A cabinet door 1,951 mm high and 35 mm deep hangs by this upright edge member, at most 80 mm wide. Datum: outer edge, front face, mid-height. The perforated panel arrives 79 mm in and 18 mm deep; its flange starts at 22 mm. Two fixed hinge arms, 32 mm high, pass its rear 25 to 32 mm in, centred 657.5 mm above and 613.5 mm below mid-height, and reach pins 15 mm in and 7.5 mm deep. The door opens 120° round them, but shut may rise only 2 mm. Inside, 34.5 mm above each arm's centre, sits a hinge half 47 mm high, with an 11 mm high tail reaching 63 mm in. It takes M5 screws 10.5 mm in (two, 18 mm apart) and 58 mm in, and 28 N m. End rails enter at both ends: a 1.5 mm web, which crosses the inner wall from 19.8 mm deep, and a flange 15 mm high inside the rear wall. The door also hangs upside down; cables are tied inside. 10,000 a year.

Twist and the hinge couple call for a box. I roll form 1.2 mm DC01 steel into a 79 × 35 mm section that closes to a 0.2 mm seam at its inner rear corner, ready to be welded to the panel. The front slopes down at 50° to meet the panel 18 mm deep. All openings are punched in the flat coil.

Each hinge notch is 80 mm high: room for an arm in either half (2 × 32), an 8 mm tongue between them and four gaps of 2 mm. The tongue lies under the arm, so the shut door cannot be lifted off. Slots 13 mm high run to 65 mm in, which lets the hinge half's tail enter before it is pushed up to its holes.

Twelve 5.5 mm holes serve both ways up; six are used at a time. The inner wall's ends are stepped down for the rails. Eight 70 × 8 mm slots take cable ties and vent the box during coating.

The model, in FreeCAD:

```python
"""Hinge stile."""

from math import radians, tan
import FreeCAD as App
import Part
from FreeCAD import Vector

HEIGHT = 1951
DEPTH = 35
STILE_W, VALLEY, SLOPE, SHOULDER_R = 79, 18, 50, 20
SHOULDER_X = STILE_W - VALLEY / tan(radians(SLOPE))
SHEET, BEND_R, SEAM = 1.2, 2.5, 0.2  # the stile is a box, stitched shut along its inner rear corner
FOLD, REAR_W = BEND_R + SHEET, STILE_W - SHEET - SEAM
SLOT_L, SLOT_W, SLOT_X, SLOT_Z = 70, 8, 22, (160, 290, 420, 795)  # cable tie slots
CUT_R = 2
RAIL_NOTCH_Y, RAIL_NOTCH_H = 26, 16  # the inner walls are cut back for the end rails
RAIL_STEP_Y, RAIL_STEP_H = 19.5, 2  # and stepped down as far as the valley, so that each rail's web runs through unslit
RAIL_CUTS = ((RAIL_NOTCH_Y, RAIL_NOTCH_H), (RAIL_STEP_Y, RAIL_STEP_H))
M5_CLEAR = 5.5
HINGE_X = 15
HINGE_Z = HEIGHT / 2 - 340
KNUCKLE_H = 18
ARM_H = 32
POST_H = 47
TAIL_H = 11
BLOCK_SCREW_X = -4.5
BLOCK_SCREWS = 18
TAIL_SCREW_X = 43
COLLAR_T = 2
BLOCK_RISE = KNUCKLE_H / 2 + COLLAR_T + POST_H / 2
NOTCH_Y, NOTCH_X, NOTCH_PLAY, KEEP_X, KEEP_H = 7.5, 34, 2, 22, 8
NOTCH_H, ARM_RISE = KEEP_H + 2 * ARM_H + 4 * NOTCH_PLAY, (KEEP_H + ARM_H) / 2 + NOTCH_PLAY
ENTRY_X, ENTRY_H = 65, TAIL_H + 2  # the door half goes in through the notch, its tail through this slot, and is pushed up to its screws by its post
ENTRY_Z = (NOTCH_H - POST_H) / 2 - 1


def both(value):
    return (-value, value)


def upright_edge(shape, x, y):
    """The edge whose middle is nearest to x, y at mid-height."""
    return min(shape.Edges, key=lambda edge: edge.CenterOfMass.distanceToPoint(Vector(x, y, 0)))


def edges_along(shape, axis):
    """The edges parallel to an axis, of a shape with straight edges only."""
    return [edge for edge in shape.Edges if edge.Curve.Direction.cross(axis).Length < 1e-6]


def cable_slot(z):
    """An upright slot through the rear wall."""
    r = SLOT_W / 2
    left, right = SLOT_X - r, SLOT_X + r
    low, high = z - SLOT_L / 2, z + SLOT_L / 2
    a, b = Vector(right, DEPTH, low + r), Vector(right, DEPTH, high - r)
    c, d = Vector(left, DEPTH, high - r), Vector(left, DEPTH, low + r)
    outline = Part.Wire([
        Part.LineSegment(a, b).toShape(),
        Part.Arc(b, Vector(SLOT_X, DEPTH, high), c).toShape(),
        Part.LineSegment(c, d).toShape(),
        Part.Arc(d, Vector(SLOT_X, DEPTH, low), a).toShape(),
    ])
    return Part.Face(outline).extrude(Vector(0, -SHEET, 0))


def stile_blank():
    """The rolled section, with its seam, cable tie slots and cut-back ends."""
    corners = [(STILE_W, DEPTH), (0, DEPTH), (0, 0), (SHOULDER_X, 0), (STILE_W, VALLEY)]
    outline = Part.makePolygon([Vector(x, y, -HEIGHT / 2) for x, y in corners + corners[:1]])
    stile = Part.Face(outline).extrude(Vector(0, 0, HEIGHT))
    folds = [upright_edge(stile, x, y) for x, y in ((0, DEPTH), (0, 0), (STILE_W, VALLEY))]
    stile = stile.makeFillet(FOLD, folds)
    stile = stile.makeFillet(SHOULDER_R + SHEET, [upright_edge(stile, SHOULDER_X, 0)])
    ends = [face for face in stile.Faces if abs(face.CenterOfMass.z) > 1]
    stile = stile.makeThickness(ends, -SHEET, 1e-4)

    seam = Part.makeBox(SEAM, 4 * SHEET, HEIGHT, Vector(REAR_W, DEPTH - 2 * SHEET, -HEIGHT / 2))
    slots = [cable_slot(z) for at in SLOT_Z for z in both(at)]
    stile = stile.cut(seam).cut(slots)
    for z in both(HEIGHT / 2):
        for y, height in RAIL_CUTS:
            stile = stile.cut(
                Part.makeBox(
                    2 * SHEET + SEAM, 2 * (DEPTH - y), 2 * height,
                    Vector(STILE_W - SHEET - SEAM / 2, y, z - height),
                )
            )
    return stile


def block_screws():
    """The door half's screws, across and up from its pin."""
    return [(BLOCK_SCREW_X, z) for z in both(BLOCK_SCREWS / 2)] + [(TAIL_SCREW_X, 0)]


def rear_holes():
    """Hinge screws, twice over, so that the leaf can be hung either way up."""
    return [(HINGE_X + x, at + rise + z) for at in both(HINGE_Z) for rise in both(ARM_RISE + BLOCK_RISE) for x, z in block_screws()]


side_notch = Part.makeBox(SHEET, DEPTH, NOTCH_H, Vector(0, NOTCH_Y, -NOTCH_H / 2))
side_notch = side_notch.makeFillet(CUT_R, edges_along(side_notch, Vector(1, 0, 0)))

rear_notch = Part.makeBox(2 * NOTCH_X, FOLD, NOTCH_H, Vector(-NOTCH_X, DEPTH - FOLD, -NOTCH_H / 2))
for z in both(ENTRY_Z):
    rear_notch = rear_notch.fuse(
        Part.makeBox(ENTRY_X, FOLD, ENTRY_H, Vector(0, DEPTH - FOLD, z - ENTRY_H / 2))
    )
keep = Part.makeBox(NOTCH_X, FOLD, KEEP_H, Vector(KEEP_X, DEPTH - FOLD, -KEEP_H / 2))
rear_notch = rear_notch.cut(keep).removeSplitter()
rear_notch = rear_notch.makeFillet(CUT_R, edges_along(rear_notch, Vector(0, 1, 0)))

screw_holes = [
    Part.makeCylinder(M5_CLEAR / 2, SHEET, Vector(x, DEPTH, z), Vector(0, -1, 0))
    for x, z in rear_holes()
]

stile = stile_blank()
for z in both(HINGE_Z):
    stile = stile.cut(side_notch.translated(Vector(0, 0, z)))
    stile = stile.cut(rear_notch.translated(Vector(0, 0, z)))

result = stile.cut(screw_holes).removeSplitter()
Part.show(result)
```
